Heat from a drone's speed controller has to reach its aluminium frame, about 12 W for three minutes at a time. The datum is the centre of the frame's aft face.

The board's front face lies 10 mm aft of it. Four rows of power switches, 1 mm high, stand on that face across the diagonals, 17.2 mm out. On each row lies an insulating pad, 6 x 17 mm, that works best squeezed to 1 mm. A capacitor bank 25 mm across stands on the axis and passes through a 27 mm hole in the frame. Spacers 6 mm across stand on the x and y axes, 21.6 mm out.

Four M3 screws come through the frame from the front at (±12.5, ±12.5) and reach 6 mm past its aft face. They also hold the battery tray, so this part has to anchor them. 300 a year.

Ten millimetres to the board, less 1 mm of switch and 1 mm of squeezed pad, leaves 8 mm. The part is a solid block of that thickness, flat on both faces.

In plan it is a cross with 18 mm wide arms along the diagonals, 41.4 mm from end to end, so each 6 x 17 mm pad is covered but for the tips of its outer corners and a 2.5 mm hole near its middle, where a screw hole's drill comes through. The hole costs the pad about 5% of its area, and its edge is deburred so that it can't cut the insulation. A 35.6 mm hub joins the arms and passes the spacers with about 0.8 mm to spare. The 27 mm centre hole matches the frame's and clears the capacitors by 1 mm.

I use 6061-T6 because it conducts heat better than the stronger alloys, and the load here is only screw tension. It is routed from plate in one set-up and left bare, since a coating would only add resistance at the frame. The four screw holes are tapped M3 to 7 mm, enough for the 6 mm of screw, and lie over the broad arms.

The part in CadQuery (millimetres):

```python
"""Heat spreader. Leads the heat of the speed controller's switches into the frame. Its arms lie under the frame's; z = 0 is the face that bears on it."""

import cadquery as cq

ARM_ANGLES = (45, 135, 225, 315)
STACK_SPACER = 8
SPREADER_SPAN, SPREADER_W, SPREADER_HUB_D, SPREADER_CORNER, SPREADER_THREAD = 41.4, 18, 35.6, 2.5, 7
CAPACITOR_WAY_D = 27
TRAY_LEG = 12.5


def corners(x, y):
    return [(x, y), (-x, y), (-x, -y), (x, -y)]


spreader = (
    cq.Workplane("XY")
    .rect(SPREADER_SPAN, SPREADER_W)
    .extrude(-STACK_SPACER)
    .union(cq.Workplane("XY").rect(SPREADER_W, SPREADER_SPAN).extrude(-STACK_SPACER))
    .union(cq.Workplane("XY").circle(SPREADER_HUB_D / 2).extrude(-STACK_SPACER))
    .edges("|Z")
    .fillet(SPREADER_CORNER)
    .cut(cq.Workplane("XY").circle(CAPACITOR_WAY_D / 2).extrude(-STACK_SPACER))
    .rotate((0, 0, 0), (0, 0, 1), ARM_ANGLES[0])
)

legs = cq.Workplane("XY").pushPoints(corners(TRAY_LEG, TRAY_LEG))
spreader = spreader.cut(legs.circle(1.5).extrude(-SPREADER_THREAD))  # M3
spreader = spreader.cut(legs.circle(1.25).extrude(-STACK_SPACER))

result = spreader
```
